Each exhaust pipe of a turbine helicopter has to come off its engine for service. This part joins the pipe's end to the engine's port.

The port has a flat face, 188 mm across, with a 146 mm opening and six M6 threads on a 172 mm circle, the first at 30 degrees. The pipe is stainless tube, 150 mm outside with a 1.5 mm wall, square to that face and ending on it. A heat shield passes 105 mm from the pipe's axis.

Pipe and tail weigh about 5 kg and stick out from the port. At 3 g they bend the joint with 50 N m. Allow for 600 °C, then salt spray on cold metal. Six a year will do.

A plain flat ring does this job, so I laser-cut it from 6 mm plate and weld it to the pipe. It is 321 stainless, welded with 347 filler. Plain 304 is the wrong grade for this heat and salt: near 600 °C carbides form along its grain boundaries, and salt water then eats in there and can crack the joint beside the weld. The titanium in 321 protects it from this. The pipe needs the same protection, so I ask its designer for 321 tube, still 150 mm outside with a 1.5 mm wall: the two then grow together when hot, and the weld is between equal metals.

The bore is 150.4 mm, which slips over the tube with 0.2 mm all round. The outside is 190 mm. That covers the port's face and stays 10 mm from the shield.

Six 6.6 mm holes match the port. Between pipe and hole there are 7.7 mm, enough for a weld bead and the bolt's head. The load hardly matters: the worst bolt sees 2 x 50 / (6 x 0.086) = 190 N. The thickness is there to keep the ring flat after welding, since the face has to seal without a gasket.

The model, in CadQuery:

```python
"""Exhaust flange."""

import cadquery as cq

CLEAR = {3: 3.4, 4: 4.5, 5: 5.5, 6: 6.6, 8: 9, 10: 11, 12: 13.5, 16: 17.5}
LUG = 6
PIPE_D = 150
EXHAUST_PCD = 172

# 321 stainless, welded with 347 filler; the pipe must be 321 too before the ring goes on: 304 would corrode beside the weld
flange = (
    cq.Workplane("XY")
    .circle((EXHAUST_PCD + 18) / 2)
    .circle((PIPE_D + 0.4) / 2)
    .extrude(LUG)
    .faces(">Z")
    .workplane()
    .polarArray(EXHAUST_PCD / 2, 30, 360, 6)
    .hole(CLEAR[6])
)

result = flange
```
